Two of these blades make a propeller 1,372 mm across that turns anticlockwise, seen from above, and lifts a spraying drone. Each swings on a 10 mm shoulder bolt 35 mm from the rotor's axis, between two 30 mm friction washers whose faces lie 10 mm apart, and must clear a hub wall 20 mm inboard of the bolt. In hover each blade lifts 64 N at about 1,500 rpm and at full thrust 115 N at about 2,000 rpm; it meets rain, grit and chemicals, folds by hand, and 80,000 are needed a year.

At this number a moulded blade in PA6-GF30 beats a laid-up carbon one on labour, and each blade repeats the last closely, which helps balance.

The chord is widest, 88 mm, between 180 and 250 mm radius, and the pitch falls from 16° at 180 mm to 5° at the tip. The section is 6.4 mm thick over most of the span, with a full nose and a thin tail. That keeps weight forward and twist low, against flutter, which still needs a whirl test. The blade rises 38 mm to its tip, so the pull of rotation bends it down against the lift.

The root is 10 mm thick and flat to 16 mm from the bolt, just past the washers, then slopes to a 34 x 6.4 mm shank. Its rounded end clears the hub wall by 3 mm when spread. Pockets leave a 5.3 mm web and ribs, for even cooling. At full thrust 0.24 kg x 0.31 m x (210 rad/s)² = 3.3 kN, about 17 MPa of mean tension beside the bolt hole, before bending.

The model, in CadQuery:

```python
"""Blade CCW. The origin lies on the bolt's axis, halfway up the root; X points to the tip, Y to the leading edge, Z up. Radii count from the rotor's axis, at X = -35."""

import math
import cadquery as cq

PIN_D = 10
PROP_D = 1372
BLADE_PIVOT = 35
BLADE_ROOT_T = 10
BLADE_ROOT_R = 17
BLADE_ROWS = [(69, BLADE_ROOT_R, -BLADE_ROOT_R, 0, 6.4, 0), (92, 19, -24, 9, 6.4, 0), (130, 26, -44, 16, 6.4, 2), (180, 30, -58, 16, 6.4, 6), (250, 30, -58, 13, 6.4, 10),
              (330, 28, -53, 11, 6.4, 15), (410, 25, -47, 9, 6.4, 20), (490, 21, -40, 8, 6.2, 25), (570, 16, -33, 7, 5.6, 30), (640, 8, -27, 6, 4.2, 35), (PROP_D / 2, -7, -21, 5, 2.4, 38)]
BLADE_FORM = {0: 0, 0.06: 0.76, 0.16: 0.98, 0.3: 1, 0.5: 0.87, 0.75: 0.2, 1: 0}
BLADE_SHANK = dict(zip((row[0] for row in BLADE_ROWS), (1, 0.6, 0.1)))  # radius: how much is left of the root's full section, which blends into the aerofoil
BLADE_LAND, BLADE_DRAFT = 16, 2  # the root is flat under the washers, so far from the pivot, and slopes from there to the shank
BLADE_WEB, BLADE_WEB_END, BLADE_RUNOUT = 5.3, 29.5, 10  # between the root's pockets, which run out from there at that angle


def flipped(body):
    """The body, turned over about X."""
    return body.rotate((0, 0, 0), (1, 0, 0), 180)


def tongue(r, end, height):
    """A drafted plate from x = -r, where its corners are round, to the end; r is half its width at z = 0."""
    return (
        cq.Workplane("XY")
        .moveTo(end, -r)
        .lineTo(end, r)
        .lineTo(-1, r)
        .tangentArcPoint((-r, 1), relative=False)
        .lineTo(-r, -1)
        .tangentArcPoint((-1, -r), relative=False)
        .close()
        .extrude(height, taper=BLADE_DRAFT)
    )


def blade_line(row, side):
    """Points from leading to trailing edge on the upper face (1), the camber line (0) or the lower face (-1)."""
    radius, lead, trail, pitch, thick, rise = row
    points, full = [], BLADE_SHANK.get(radius, 0)
    for s, share in BLADE_FORM.items():
        camber = 0.16 * (1 - full) * (lead - trail) * s * (1 - s) if pitch else 0
        half = 0.5 + (thick / 2 - 0.5) * (full + (1 - full) * share)
        y = lead + (trail - lead) * s + abs(side) * (2 * s - 1) * half * math.tan(math.radians(BLADE_DRAFT))
        points.append(cq.Vector(radius - BLADE_PIVOT, y, rise + y * math.tan(math.radians(pitch)) + camber + side * half))
    return points


def blade_curve(row, side):
    return cq.Edge.makeSpline(blade_line(row, side), parameters=[0, 0.08, 0.18, 0.31, 0.5, 0.75, 1])


def blade_section(row):
    upper, lower, (lead, *_, trail) = blade_curve(row, 1), blade_curve(row, -1), blade_line(row, 0)
    return cq.Wire.assembleEdges([
        upper,
        cq.Edge.makeLine(upper.endPoint(), trail),
        cq.Edge.makeLine(trail, lower.endPoint()),
        lower,
        cq.Edge.makeLine(lower.startPoint(), lead),
        cq.Edge.makeLine(lead, upper.startPoint()),
    ])


def make_blade_ccw():
    r, half, floor = BLADE_ROOT_R, BLADE_ROOT_T / 2, BLADE_WEB / 2
    shank, neck = BLADE_ROWS[0][0] - BLADE_PIVOT, BLADE_ROWS[0][4] / 2

    top = [(-r - 1, half), (BLADE_LAND, half), (shank, neck)]
    side = cq.Workplane("XZ").polyline(top + [(x, -z) for x, z in top[::-1]]).close().extrude(r + 1, both=True)
    plate = tongue(r, shank + 1, half)
    root = plate.union(flipped(plate)).intersect(side)

    slope = math.radians(BLADE_RUNOUT)
    bend = 20 * math.tan(slope / 2)
    runout = (
        cq.Workplane("XZ")
        .moveTo(-r, floor)
        .lineTo(BLADE_WEB_END - bend, floor)
        .tangentArcPoint((BLADE_WEB_END + bend * math.cos(slope), floor + bend * math.sin(slope)), relative=False)
        .lineTo(BLADE_WEB_END + half / math.tan(slope), floor + half)
        .lineTo(-r, floor + half)
        .close()
        .extrude(r, both=True)
    )

    # they keep the root's walls even
    pockets = flipped(tongue(r - 3, shank + 1, half - 2)).translate((0, 0, half)).intersect(runout)
    boss = cq.Workplane("XY", origin=(0, 0, 1)).circle(19 / 2).extrude(half, taper=BLADE_DRAFT)
    spine = cq.Workplane("XY", origin=(0, 0, 1)).rect(80, 3).extrude(half, taper=BLADE_DRAFT)
    rib = cq.Workplane("XY", origin=(0, 0, 1)).rect(2.6, 40).extrude(half, taper=BLADE_DRAFT)
    pockets = pockets.cut(boss).cut(spine).cut(rib).cut(rib.translate((14, 0, 0)))

    aerofoil = cq.Workplane(obj=cq.Solid.makeLoft([blade_section(row) for row in BLADE_ROWS]))
    bore = cq.Workplane("XY").circle((PIN_D + 0.2) / 2).extrude(BLADE_ROOT_T, both=True)
    return root.union(aerofoil).cut(bore).cut(pockets).cut(flipped(pockets))


result = make_blade_ccw()
```
